This fork-shaped end joins a push rod to the lever that lowers a pallet truck's load roller. The pin's axis is the datum; the rod leaves square to it.
- Lever: 20 thick, with a lined 16 mm bore. As it swings through 56°, its edge comes up to 34 mm from the axis toward the rod.
- Rod end: M16 x 1.5, needing 20 mm of engagement, set by a nut against this part. The rod is turned to adjust its length, so this part mustn't turn with it.
- Push: 15 kN at rated load, 19.5 kN at most.
- The 16 mm pin has to stay still in this part; only the lever turns on it.
- A plate passes 16 mm above the axis, and side arms leave 74 mm of width. The lever's own 20 mm pivot pin crosses below, under both cheeks; at the end of the swing it lies 22 mm toward the rod, and its top comes up to 15 mm below the axis.
- 400 a year, used indoors.

With 19.5 kN through a 16 mm pin, the load wants two cheeks close to the lever. The slot is 22 wide, 1 mm clear on each side, and the cheeks are 8 thick and 24 high. At the rated 15 kN they see 39 MPa in compression and the pin bears on them with 59.

It is milled from C45, 38 wide. The 24 mm height leaves 4 mm under the plate and 3 mm over the lever's pivot pin. The slot runs 42 mm from the axis, past the lever's reach of 34, with 5.5 mm corners that a cutter can leave.

Behind it 24 mm of solid steel takes the fine thread right through, so 20 mm of rod fits with some adjustment to spare. The end face, 66 from the axis, gives the nut a flat seat.

A 4 mm cross hole through one cheek takes a spring pin, which keeps the main pin from turning or sliding. The main pin, held in the lever's bore, keeps the clevis itself from turning with the rod; the slot alone, 1 mm clear on each side, would let it turn by over 4°.

The model, in FreeCAD:

```python
"""Fine clevis. The pin's axis is X through the origin, and the rod screws in from +y. The rod's hole is drawn at the thread's full 16 mm; it is tapped M16 x 1.5."""

import FreeCAD as App
import Part
from FreeCAD import Vector

LEAD_IN = 0.5
CLEVIS_W, CLEVIS_H, CLEVIS_GAP, CLEVIS_SLOT, CLEVIS_R, CLEVIS_L, CLEVIS_PIN = 38, 24, 22, 42, 5.5, 66, 16
ROD_THREAD = 16
KEEPER_PIN = 4
KEEPER_X = (CLEVIS_W + CLEVIS_GAP) / 4


def outline(x, length, height):
    """A closed face square to X at x, with a round end about the origin."""
    r = height / 2
    sides = Part.makePolygon([Vector(x, 0, -r), Vector(x, length, -r), Vector(x, length, r), Vector(x, 0, r)])
    end = Part.Arc(Vector(x, 0, r), Vector(x, -r, 0), Vector(x, 0, -r)).toShape()
    return Part.Face(Part.Wire(sides.Edges + [end]))


def seat(diameter, depth):
    """Reamed through hole along X with a lead-in at both mouths."""
    r = diameter / 2
    end = depth / 2
    profile = Part.makePolygon([
        Vector(-end, 0, 0),
        Vector(-end, r + LEAD_IN, 0),
        Vector(-end + LEAD_IN, r, 0),
        Vector(end - LEAD_IN, r, 0),
        Vector(end, r + LEAD_IN, 0),
        Vector(end, 0, 0),
        Vector(-end, 0, 0),
    ])
    return Part.Face(profile).revolve(Vector(0, 0, 0), Vector(1, 0, 0), 360)


def slot():
    """The gap between the cheeks, with its inner corners rounded."""
    box = Part.makeBox(CLEVIS_GAP, CLEVIS_SLOT + CLEVIS_H, 2 * CLEVIS_H, Vector(-CLEVIS_GAP / 2, -CLEVIS_H, -CLEVIS_H))
    corners = [
        e for e in box.Edges
        if abs(e.CenterOfMass.y - CLEVIS_SLOT) < 1e-6 and abs(e.CenterOfMass.z) < 1e-6
    ]
    return box.makeFillet(CLEVIS_R, corners)


part = outline(-CLEVIS_W / 2, CLEVIS_L, CLEVIS_H).extrude(Vector(CLEVIS_W, 0, 0))
part = part.cut(seat(CLEVIS_PIN, CLEVIS_W))
part = part.cut(slot())
part = part.cut(Part.makeCylinder(ROD_THREAD / 2, CLEVIS_L - CLEVIS_SLOT + 2, Vector(0, CLEVIS_L, 0), Vector(0, -1, 0)))
part = part.cut(Part.makeCylinder(KEEPER_PIN / 2, CLEVIS_H, Vector(KEEPER_X, 0, -CLEVIS_H / 2)))

result = part
Part.show(result)
```
